The front wheels of a 1.5 kg robot must come off quickly, yet be driven without slip. Design the hub that stays on the gearbox shaft; two a year.

Distances run outward from the gearbox's mounting flange, in mm. The 4 mm steel shaft ends at 10, and from 2 outward it has a flat 1.5 from its axis. The wheel has a hexagon socket 12.3 across flats, from 1 to 18, closed by a 2 mm floor. An M5 × 8 button screw with a 1 mm washer holds the wheel through that floor. The hub must not rub on the flange, and nothing may stand out of the hexagon where the wheel slides on.

Peak torque is 0.6 N m in both directions, and a landing puts 50 N on the wheel.

A hexagon drives the wheel without keys, and it can be bought as bar. I saw 12 mm hexagon bar of aluminium 6061 to length and turn only the ends.

The hub is 17.5 mm long. It starts 0.5 mm off the flange and ends level with the bottom of the wheel's socket, so the M5 screw clamps the wheel's floor against it. The shaft fills the first 9.5 mm of a 4 mm bore. The outer end is tapped M5 for 6.5 mm, and the screw reaches 5 mm into it, clear of the shaft.

An M4 grub screw, 6.5 mm from the inner end, bears on the shaft's flat. A 4 mm long one ends 5.5 mm from the axis, half a millimetre below the hexagon's face, so the wheel slides over it. The first 3 mm of the hub are turned round to 11.8 mm. The outer corners are bevelled by 1 mm to lead the wheel on.

The part in FreeCAD (millimetres):

```python
"""Hex hub. Z = 0 is its inner end, 0.5 off the gearbox's flange, and Z points outward.
HEX_Y and GRUB_Y are measured from the middle of the robot."""

import math

import FreeCAD as App
import Part
from FreeCAD import Vector

EDGE = 0.3
OUTPUT_D = 4
HEX_AF, HEX_Y, HEX_L, HEX_COLLAR, GRUB_Y, HEX_THREAD = 12, 102.5, 17.5, 3, 109, 6.5
HEX_DRILLED = HEX_THREAD + 1.5
HEX_CORNER, HEX_COLLAR_D, HEX_END = HEX_AF / 2 / math.cos(math.radians(30)), 11.8, 1


def turned(profile):
    """Revolves a profile of (radius, z) about Z."""
    points = [Vector(0, r, z) for r, z in profile]
    extent = Part.Face(Part.makePolygon(points + points[:1]))
    return extent.revolve(Vector(0, 0, 0), Vector(0, 0, 1), 360)


def drill(at, d, depth, tap, tap_depth):
    """A drilled hole along -Y, with its point and thread."""
    profile = [(0, 0), (0, tap / 2), (tap_depth, tap / 2), (tap_depth, d / 2),
               (depth, d / 2), (depth + 0.3 * d, 0)]
    points = [at + Vector(0, -along, r) for along, r in profile]
    extent = Part.Face(Part.makePolygon(points + points[:1]))
    return extent.revolve(at, Vector(0, 1, 0), 360)


def make_hex_hub():
    collar, past = HEX_COLLAR_D / 2, HEX_CORNER + 0.1
    corners = [Vector(HEX_CORNER * math.cos(math.radians(a)), HEX_CORNER * math.sin(math.radians(a)), 0)
               for a in range(0, 360, 60)]
    hexagon = Part.Face(Part.makePolygon(corners + corners[:1])).extrude(Vector(0, 0, HEX_L))
    body = turned([
        # Outside
        (OUTPUT_D / 2 + EDGE, 0), (collar - EDGE, 0), (collar, EDGE), (collar, HEX_COLLAR),
        (past, HEX_COLLAR), (past, HEX_L - HEX_END - 0.1), (HEX_CORNER - HEX_END, HEX_L),
        # Thread, its drilled hole and the output shaft's bore
        (5 / 2, HEX_L), (5 / 2, HEX_L - HEX_THREAD),
        (4.2 / 2, HEX_L - HEX_THREAD), (4.2 / 2, HEX_L - HEX_DRILLED),
        (OUTPUT_D / 2, HEX_L - HEX_DRILLED), (OUTPUT_D / 2, EDGE),
    ])
    grub_bore = drill(Vector(0, HEX_AF / 2, GRUB_Y - HEX_Y), 3.3, 7.2, 4, 6.1)
    return hexagon.common(body).cut(grub_bore)


result = make_hex_hub()
Part.show(result)
```
